- Shows the rating text of a small machine stand, in a block 20 mm square.
- Sits on an upright flat milled into a black anodised aluminium column. The flat is 28.3 mm wide and 35 mm high; its long edges fall away into the round.
- A hand screw's knob can pass 3.75 mm in front of the flat and mustn't catch.
- No load beyond wiping with isopropanol on a cloth.
- Clean room air, 18 to 28 C; it mustn't shed fibres.
- The column can't take extra holes here.
- One per stand, 100 a year.

Paper would shed fibres and suffer under isopropanol, so this is silver polyester (PET) film with its own adhesive, which needs no holes. Laser cutting suits 100 a year because it needs no cutting die.

The outline is 24 x 28 mm. Across the flat that leaves 2.1 mm on each side. A label stuck on by hand can land 1 mm off: a width of 27.5 mm would leave only 0.4 mm on each side, so an edge could hang over the round, where it would lift. In height the outline leaves 7 mm for placing. The 20 mm text block fits with 2 mm of film on each side and 4 mm above and below.

Corners have a 2 mm radius because a sharp corner is the first place a wiping cloth peels. At 0.1 mm thick the film takes almost nothing from the 3.75 mm beside the knob.

CAD program (FreeCAD, mm):

```python
"""Label."""

import FreeCAD as App
import Part
from FreeCAD import Vector

LABEL_H = 28
LABEL_R = 2
LABEL_W = 24  # leaves 2.1 mm of flat on each side for placing by hand
LABEL_T = 0.1  # film thickness

label = Part.makeBox(LABEL_W, LABEL_H, LABEL_T, Vector(-LABEL_W / 2, -LABEL_H / 2, 0))
corners = [e for e in label.Edges if e.Length < LABEL_R]
label = label.makeFillet(LABEL_R, corners)

result = label
Part.show(result)
```
